- Top of a drone's outrunner motor: joins the turning magnet ring to the shaft and carries the propeller. 240 a year.
- Heights from the motor's mounting face, on its axis.
- Steel ring carrying the magnets: 65 mm bore, 68.5 outside, top at 16. The magnets inside it end at 14.
- Shaft: 8 mm, with a 10.4 mm head resting on the bell at 22. A ring on the upper bearing supports the bell from below at 17.2.
- Propeller hub: sits at 22 on two M3 screws 16 mm apart.
- Fixed coils below reach a height of 16.5 and a radius of 28.1. Their iron core reaches a height of 14.5 and a radius of 30.
- 1.7 N m peak torque, 60 N lift, 5,300 rpm.
- The coils are cooled only by air drawn up through the motor. Outdoors, wet.

Shaft and magnet ring must run true to each other, so the bell is turned from 6061 with the shaft seat and the ring's spigot cut in one chucking. The spigot is 65.09 mm, a press fit in the steel ring, and 2 mm deep, down to the magnets. The shaft's hole is 7.98 mm, also a press fit.

Cooling decides the top. Inside a 57 mm circle everything is milled away except one bar 15 mm wide, which opens about two thirds of that circle to the air. The bar's underside clears the coils by 0.7 mm.

At the centre the bar is 4.8 mm thick, which gives the M3 threads their length; 1.7 N m over 16 mm loads each screw with 106 N. Further out it is 2.8 mm, since the lift stays in the thick middle. Corners have 2.5 mm radii for the cutter. It is anodised against the wet.

The model, in FreeCAD:

```python
"""Motor bell."""

import FreeCAD as App
import Part
from FreeCAD import Vector

MOTOR_D = 69
MOTOR_SHAFT = 8
FLUX_BORE = 65
FLUX_Z = 3
FLUX_H = 13
BELL_Z = FLUX_Z + FLUX_H
BELL_UNDER, BELL_RIM, BELL_BAR, BELL_TOP = 17.2, 18.5, 20, 22
BELL_BORE, BELL_PAD_D, BELL_WINDOW_D, BELL_BAR_W, BELL_CORNER = 60, 36, 57, 15, 2.5
SHAFT_PRESS = 0.02
HUB_SCREW = 8
Z = Vector(0, 0, 1)


def both(x, *rest):
    return [(x, *rest), (-x, *rest)]


def hole(shape, spots, direction, d, depth, lead=0):
    """Holes from the spots in that direction, with a lead-in chamfer."""
    for p in spots:
        shape = shape.cut(Part.makeCylinder(d / 2, depth, Vector(*p), direction))
        if lead:
            shape = shape.cut(Part.makeCone(d / 2 + lead, d / 2, lead, Vector(*p), direction))
    return shape


def spun(profile):
    """A revolved profile of (radius, height) about the z axis."""
    points = [Vector(r, 0, z) for r, z in profile]
    face = Part.Face(Part.makePolygon(points + points[:1]))
    return face.revolve(Vector(0, 0, 0), Z, 360)


BELL_SPIGOT_R = (FLUX_BORE + 0.09) / 2
BELL_ABOVE = [(BELL_PAD_D / 2, BELL_TOP), (BELL_PAD_D / 2, BELL_BAR), (28, BELL_BAR), (30, BELL_RIM), (MOTOR_D / 2 - 1, BELL_RIM), (MOTOR_D / 2, BELL_RIM - 1)]
BELL_BELOW = [(MOTOR_D / 2, BELL_Z), (BELL_SPIGOT_R, BELL_Z), (BELL_SPIGOT_R, BELL_Z - 1.7), (BELL_SPIGOT_R - 0.3, BELL_Z - 2), (BELL_BORE / 2 + 0.6, BELL_Z - 2), (BELL_BORE / 2 + 0.6, BELL_UNDER)]


def bell_windows():
    side = Part.makeBox(MOTOR_D, MOTOR_D / 2, BELL_TOP, Vector(-MOTOR_D / 2, BELL_BAR_W / 2, 0))
    window = Part.makeCylinder(BELL_WINDOW_D / 2, BELL_TOP).common(side).Solids[0]
    corners = [e for e in window.Edges if e.BoundBox.ZLength > BELL_TOP / 2]
    window = window.makeFillet(BELL_CORNER, corners)
    return [window, window.rotated(Vector(0, 0, 0), Z, 180)]


part = spun([(0, BELL_TOP), *BELL_ABOVE, *BELL_BELOW, (0, BELL_UNDER)])
part = part.cut(bell_windows())
part = hole(part, [(0, 0, BELL_TOP)], -Z, MOTOR_SHAFT - SHAFT_PRESS, 10, 0.2)
part = hole(part, both(HUB_SCREW, 0, BELL_TOP), -Z, 3, 10)

result = part.removeSplitter()
Part.show(result)
```
